When a toy climbing car straddles the edge of a step, its raised middle can come to rest on it. A small driven wheel at each end of the centre shaft should pull it across. Design that wheel, 200,000 a year.
- Shaft: 3 mm hexagon steel bar, its end 50 mm from the car's middle.
- Inboard neighbour: a sprocket whose hub ends at 43 mm. It must never be pushed inward, as it would then rub on a fixed leg. Its chain reaches out to 40.6 mm.
- Tyre: a rubber ring of 3.4 mm round cord, 28 mm inside when free, centred 49 mm from the middle.
- Road wheels of 29 mm radius turn 82.5 mm away.
- Load: about 25 N on the tyre when a hand presses on the stranded car; the edge also drags the tyre sideways.
- Pushed on by hand, without a fastener.

Here the tyre meets edges at odd angles, so I hold it all the way round. A groove of 14.5 mm seat radius stretches the ring a little, and full lips of 15.3 mm radius keep it from rolling off. Two jaws in the mould form the groove.

The body is an ABS cup with a 1.6 mm face and a rim about 1.4 mm thick under the tyre, so it cools evenly. The 6.4 mm hub ends 44 mm from the car's middle. That leaves 1 mm to the sprocket, so even a hard push can't drive the sprocket into the leg. The blind hexagonal socket still takes 6 mm of the bar, whose corners drive it, and three crush ribs at the bottom hold the wheel on.

Six small holes and a fine cross mark the face.

The model, in FreeCAD:

```python
"""Helper wheel. Z points outward from the tyre's middle plane, which lies 49 mm from the car's middle."""

import FreeCAD as App
import Part
from FreeCAD import Vector
from math import cos, radians, sin, tan

DRAFT = 0.75
LEAD_IN = 0.3
WALL_COVE = 0.8
COVE = 0.5
HEX_BORE = 3.08
SHAFT_L = 100
HUB_D = 6.4
CRUSH_BORE, CRUSH_RIB_D, CRUSH_RIB_L, CRUSH_NOSE = 2.86, 0.5, 1.8, 0.6
WHEEL_Y = 49
HELPER_FACE = 3.4
HELPER_BACK = 2.7
HELPER_SEAT_R, HELPER_LIP_R, HELPER_LIP_Z, HELPER_ROOM_R = 14.5, 15.3, 1.6, 13.1
HELPER_HUB_IN = 5
HELPER_ROW, HELPER_CROSS, HELPER_HOLE_D, HELPER_LINE = (5, 11.3), 8.3, 2.2, 0.5
DECK = 1.6


def profile(points):
    """The face in the XZ plane through (r, z) or (r, z, radius) corners."""
    corners = [(*p, 0)[:3] for p in points]
    places = [Vector(x, 0, z) for x, z, _ in corners]
    count = len(corners)
    starts, ends, arcs = [], [], []
    for i, corner in enumerate(places):
        radius = corners[i][2]
        if not radius:
            starts.append(corner)
            ends.append(corner)
            arcs.append(None)
            continue
        back = (places[i - 1] - corner).normalize()
        ahead = (places[(i + 1) % count] - corner).normalize()
        half = back.getAngle(ahead) / 2
        start = corner + back * (radius / tan(half))
        end = corner + ahead * (radius / tan(half))
        middle = corner + (back + ahead).normalize() * (radius / sin(half) - radius)
        starts.append(start)
        ends.append(end)
        arcs.append(Part.Arc(start, middle, end).toShape())
    edges = []
    for i in range(count):
        if arcs[i]:
            edges.append(arcs[i])
        edges.append(Part.LineSegment(ends[i], starts[(i + 1) % count]).toShape())
    return Part.Face(Part.Wire(edges))


def sector(points):
    """The section (r, z) turned about Z."""
    return profile(points).revolve(Vector(0, 0, 0), Vector(0, 0, 1), 360)


def coved_side(half, root, end, draft):
    """One side of a rib or boss that hangs from the face at root, from its end up into the wall."""
    foot = half + COVE + 0.1
    return [(half - (root - end) * tan(radians(draft)), end, 0), (half, root + 0.02, COVE), (foot, root + 0.02, 0), (foot, root + 0.2, 0)]


def boss_under(d, root, end):
    """A drafted boss with a cove round its root."""
    return sector([(0, end), *coved_side(d / 2, root, end, DRAFT), (0, root + 0.2)])


def lead_in(d, z, way):
    """The chamfer at the mouth z of a bore that runs the given way."""
    return Part.makeCone(d / 2 + LEAD_IN, d / 2 - LEAD_IN, 2 * LEAD_IN, Vector(0, 0, z), Vector(0, 0, way))


def crush_ribs(bore, count, start, end):
    """Ribs round Z that stand in to the bore from start to end, where a nose leads in."""
    r, nose = CRUSH_RIB_D / 2, CRUSH_NOSE if end > start else -CRUSH_NOSE
    rib = sector([(0, start), (r, start), (r, end), (r / 3, end + nose), (0, end + nose)])
    rib = rib.translated(Vector(bore / 2 + r, 0, 0))
    return [rib.rotated(Vector(0, 0, 0), Vector(0, 0, 1), 90 + 360 * k / count) for k in range(count)]


def hex_socket(mouth, end, rib_l=CRUSH_RIB_L):
    """Push seat for the hexagon bar, with its lead-in and the crush ribs at its end."""
    inward = 1 if end > mouth else -1
    r = HEX_BORE / 2 / cos(radians(30))
    hexagon = Part.makePolygon([Vector(r * cos(radians(60 * k)), r * sin(radians(60 * k)), end) for k in (0, 1, 2, 3, 4, 5, 0)])
    socket = Part.Face(hexagon).extrude(Vector(0, 0, mouth - end))
    socket = socket.cut(crush_ribs(CRUSH_BORE, 3, end, end - inward * rib_l))
    return socket.fuse(lead_in(HEX_BORE + LEAD_IN, mouth, inward)).removeSplitter()


web = HELPER_FACE - DECK
wheel = sector([
    (0, web), (HELPER_ROOM_R, web, WALL_COVE), (HELPER_ROOM_R + 0.1, -HELPER_BACK), (HELPER_LIP_R, -HELPER_BACK), (HELPER_LIP_R, -HELPER_LIP_Z), (HELPER_SEAT_R, -HELPER_LIP_Z + 0.3),
    (HELPER_SEAT_R, HELPER_LIP_Z - 0.3), (HELPER_LIP_R, HELPER_LIP_Z), (HELPER_LIP_R, HELPER_FACE, 1.5), (0, HELPER_FACE),
])
wheel = wheel.fuse(boss_under(HUB_D, web, -HELPER_HUB_IN)).removeSplitter()
wheel = wheel.cut(hex_socket(-HELPER_HUB_IN, SHAFT_L / 2 - WHEEL_Y))

# Six holes on a cross of fine grooves
down = Vector(0, 0, -1)
places = [(k * r, 0) for k in (-1, 1) for r in HELPER_ROW] + [(0, HELPER_CROSS), (0, -HELPER_CROSS)]
wheel = wheel.cut([Part.makeCylinder(HELPER_HOLE_D / 2, DECK + WALL_COVE, Vector(x, y, HELPER_FACE), down) for x, y in places])
line_l, line_z = 2 * HELPER_ROOM_R + 0.6, HELPER_FACE - 0.25
wheel = wheel.cut([
    Part.makeBox(line_l, HELPER_LINE, 0.25, Vector(-line_l / 2, -HELPER_LINE / 2, line_z)),
    Part.makeBox(HELPER_LINE, line_l, 0.25, Vector(-HELPER_LINE / 2, -line_l / 2, line_z)),
    Part.makeCylinder(HELPER_HOLE_D / 2, 0.25, Vector(0, 0, line_z)),
])

result = wheel.removeSplitter()
Part.show(result)
```
